This part carries the tool under a robot's wrist and is held level by two rods. Measured from the wrist axis and the working plane, a row of clamped sleeves 44.2 mm long fills the middle, held by a 5.99 mm screw with a 10 mm head in front and a 14 mm nut behind, whose seats must be 54.76 mm apart, and a fork with 19 mm eyes swings round those sleeves; the rods' M6 studs come from behind, 43.3 mm to each side and 25 mm below, with shoulders at 28.8 mm behind the plane and 15 mm of stud, the first 4 mm plain. The tool face lies 35 mm below the axis and follows ISO 9409-1-25-4-M4; it takes 100 N in any direction and 5.6 N m of tipping, the screw clamps with 4 kN, splashes are common, and 100 are made a year.

The sleeves need support at both ends, so two uprights rise from a 5 mm foot of 31 × 70 mm. The gap is 44.26 mm, and the screw closes the last 0.06 mm. If one 6 mm upright bends that far over 30 mm, it sees 1.5 × 69,000 × 6 × 0.06 / 30² = 41 MPa, so 6061 is enough.

The head sits 1.5 mm deep in the front upright, which sets the 54.76 mm between the seats. Windows of 10 × 21 mm lighten the uprights.

A cross bar at the rear ends in two lugs, 14 mm deep. A 6.2 mm recess takes the stud's plain part and leaves 9.5 mm of thread.

I mill it from one block, because the wrist bore, the lugs and the tool face must agree. Both wrist seats are reamed in one holding, and both lugs are tapped in another.

The model, in CadQuery:

```python
"""Platform."""

import math
import cadquery as cq

SIDES = {-1: "left", 1: "right"}
CRANK_LEG = 50
CRANK_DROOP = 30  # from the wrist pin to each lug's stud, under the horizontal; the crank at the rod's upper end has the same leg
SLOT_PLAY = 0.06  # of the clamped sleeves between the uprights, until the nut closes it
EDGE = 0.3
WRIST_BEARING, WRIST_SHIM = (8, 16, 5, 18, 1.1), (8.1, 10, 0.5)  # F688-2RS
CRANK_BEARING = (8, 14, 4, 15.6, 0.8)
CAP_THICK = 1
WRIST_PIN_D = 6
PIN_COLLAR = 2
PIN_LAND = 0.5
CRANK_THICK, CRANK_HUB = 6, 26
FORK_FACE = 20.5
WRIST_FACE = 19.5
BALL_STUD = {5: dict(stand=10, length=11, thread=8, shoulder=9, hexagon=7, height=4), 6: dict(stand=11, length=15, thread=11, shoulder=10, hexagon=8, height=5)}
STUD_RECESS = (6.2, BALL_STUD[6]["length"] - BALL_STUD[6]["thread"] + 0.5)  # in the lugs, for the plain part of an M6 stud
TOOL_DROP, FOOT_THICK, FOOT_WIDTH, FOOT_CHAMFER = 35, 5, 31, 1.5
UPRIGHT_WIDTH, UPRIGHT_FILLET, LUG_WIDTH = 20, 4, 17
WINDOW_WIDTH, WINDOW_TOP, WINDOW_BOTTOM, WINDOW_RADIUS = 10, 7.5, 28.5, 4.2
FOOT_LENGTH, UPRIGHT_THICK, BAR_WIDTH, HEAD_SINK, HEAD_SINK_D = 70, 6, 14, 1.5, 11
TOOL_CIRCLE, TOOL_THREAD, TOOL_BORE, TOOL_DOWEL_D = 25, 4, 16, 4  # ISO 9409-1-25-4-M4
EAR_CAP = WRIST_FACE + WRIST_BEARING[4] + WRIST_SHIM[2] + CAP_THICK
UPRIGHT_GAP = 2 * EAR_CAP + SLOT_PLAY
CRANK_SPAN = CRANK_HUB + 2 * CRANK_BEARING[4]  # over its two bearings
CRANK_PLANE = -FORK_FACE - PIN_COLLAR - PIN_LAND - CRANK_SPAN / 2  # the middle of its hub
CRANK_SEAT_FACE = CRANK_HUB / 2 - CRANK_THICK  # where the crank's own ball studs sit, from there
ROD_PLANE = CRANK_PLANE + CRANK_SEAT_FACE - BALL_STUD[5]["stand"]
STUD_FACE = ROD_PLANE + BALL_STUD[6]["stand"]
UPRIGHT_FACE = UPRIGHT_GAP / 2 + UPRIGHT_THICK
WRIST_HEAD = UPRIGHT_FACE - HEAD_SINK  # under the wrist screw's head


def polar(radius, angle):
    return cq.Vector(radius * math.cos(math.radians(angle)), radius * math.sin(math.radians(angle)))


def ring_of(diameter, count, first=0):
    return [polar(diameter / 2, first + 360 * k / count) for k in range(count)]


def outer_leg(side):
    return polar(CRANK_LEG, 90 - side * (90 + CRANK_DROOP))


def round_circles(workplane, circles):
    """The outline of a band that runs anticlockwise round circles (x, y, radius); it passes a negative radius on the hollow side."""
    runs = []
    for (x0, y0, r0), (x1, y1, r1) in zip(circles, circles[1:] + circles[:1]):
        heading = math.degrees(math.atan2(y1 - y0, x1 - x0) - math.asin((r1 - r0) / math.hypot(x1 - x0, y1 - y0)))
        runs.append((cq.Vector(x0, y0) + polar(r0, heading - 90), cq.Vector(x1, y1) + polar(r1, heading - 90)))
    outline = workplane.moveTo(runs[0][0].x, runs[0][0].y)
    for (_, end), following, circle in zip(runs, runs[1:] + runs[:1], circles[1:] + circles[:1]):
        outline = outline.lineTo(end.x, end.y)
        if circle[2]:
            outline = outline.tangentArcPoint(following[0], relative=False)
    return outline.close()


def chamfered_hole(workplane, diameter, depth):
    """A hole down from the workplane, chamfered at its mouth."""
    return workplane.cskHole(diameter, diameter + 2 * EDGE, 90, depth)


FORK_LEAD_IN = 1
FOOT_TOP = FOOT_THICK - TOOL_DROP
LUGS = [outer_leg(side) for side in SIDES]
BAR_END = outer_leg(1).x + LUG_WIDTH / 2
TOOL_HOLES, TOOL_DOWEL = ring_of(TOOL_CIRCLE, 4, 45), polar(TOOL_CIRCLE / 2, 90)


def platform_outline():
    """The upright between the two lugs, as seen along the wrist pin."""
    r, x, y = UPRIGHT_FILLET, outer_leg(1).x, outer_leg(1).y
    half = [(BAR_END, -TOOL_DROP, 0), (x, y, LUG_WIDTH / 2), (x - LUG_WIDTH / 2 - r, FOOT_TOP + r, -r), (UPRIGHT_WIDTH / 2 + r, FOOT_TOP + r, -r)]
    return round_circles(cq.Workplane("XY"), [*half, (0, 0, UPRIGHT_WIDTH / 2), *[(-a, b, c) for a, b, c in half[::-1]]])


def platform_plan():
    """The foot and the cross bar, as (x, z) on the tool face."""
    x, z, c, r = FOOT_WIDTH / 2, FOOT_LENGTH / 2, FOOT_CHAMFER, UPRIGHT_FILLET + 1
    rear, front = STUD_FACE, STUD_FACE + BAR_WIDTH
    half = [(x - c, -z, 0), (x, c - z, 0), (x + r - 1, rear - r + 1, 1 - r), (BAR_END, rear, 0), (BAR_END, front, 0), (x + r, front + r, -r), (x, z - c, 0), (x - c, z, 0)]
    return round_circles(cq.Workplane("XZ", origin=(0, -TOOL_DROP, 0)), [*half, *[(-a, b, c) for a, b, c in half[::-1]]])


def platform_window():
    x, r = WINDOW_WIDTH / 2 - WINDOW_RADIUS, WINDOW_RADIUS
    return round_circles(cq.Workplane("XY"), [(-x, r - WINDOW_BOTTOM, r), (x, r - WINDOW_BOTTOM, r), (x, -WINDOW_TOP - r, r), (-x, -WINDOW_TOP - r, r)])


def make_platform():
    """Origin on the wrist pin, which lies along z; the tool face looks along -y."""
    span = 2 * (UPRIGHT_WIDTH / 2 + UPRIGHT_FILLET)
    platform = (
        cq.Workplane("XZ", origin=(0, FOOT_TOP, 0))  # what stands on the foot: two uprights and two lugs
        .pushPoints([(0, way * (UPRIGHT_GAP / 2 + UPRIGHT_FACE) / 2) for way in (-1, 1)])
        .rect(span, UPRIGHT_FACE - UPRIGHT_GAP / 2)
        .pushPoints([(lug.x, STUD_FACE + BAR_WIDTH / 2) for lug in LUGS])
        .rect(LUG_WIDTH + 2 * UPRIGHT_FILLET, BAR_WIDTH)
        .extrude(-2 * TOOL_DROP)
        .union(platform_plan().extrude(-FOOT_THICK))
        .intersect(platform_outline().extrude(FOOT_LENGTH, both=True))
        .cut(platform_window().extrude(FOOT_LENGTH, both=True))
    )

    # lead-in for the wrist fork
    top, half = UPRIGHT_WIDTH / 2, UPRIGHT_GAP / 2
    lead_in = (
        cq.Workplane("YZ")
        .polyline([(top - FORK_LEAD_IN, -half), (top + 1, -half - FORK_LEAD_IN - 1), (top + 1, half + FORK_LEAD_IN + 1), (top - FORK_LEAD_IN, half)])
        .close()
        .extrude(UPRIGHT_WIDTH, both=True)
    )
    platform = platform.cut(lead_in)

    # the wrist screw and the sink for its head
    platform = (
        platform.copyWorkplane(cq.Workplane("XY", origin=(0, 0, UPRIGHT_FACE)))
        .hole(HEAD_SINK_D, HEAD_SINK)
        .edges(cq.selectors.NearestToPointSelector((0, 0, UPRIGHT_FACE)))
        .chamfer(EDGE)
    )
    wrist = platform.copyWorkplane(cq.Workplane("XY", origin=(0, 0, WRIST_HEAD)))
    platform = chamfered_hole(wrist, WRIST_PIN_D, WRIST_HEAD + UPRIGHT_FACE)

    # tapped for the M6 ball studs
    platform = platform.copyWorkplane(cq.Workplane("back", origin=(0, 0, STUD_FACE)))
    platform = chamfered_hole(platform.pushPoints(LUGS), 6, BAR_WIDTH)
    platform = chamfered_hole(platform.pushPoints(LUGS), *STUD_RECESS)

    # the tool face, ISO 9409-1-25-4-M4
    platform = platform.copyWorkplane(cq.Workplane("XZ", origin=(0, -TOOL_DROP, 0)))
    platform = chamfered_hole(platform.pushPoints(TOOL_HOLES), TOOL_THREAD, FOOT_THICK)
    platform = chamfered_hole(platform.pushPoints([(0, 0)]), TOOL_BORE, FOOT_THICK)
    return chamfered_hole(platform.pushPoints([TOOL_DOWEL]), TOOL_DOWEL_D, FOOT_THICK)


result = make_platform()
```
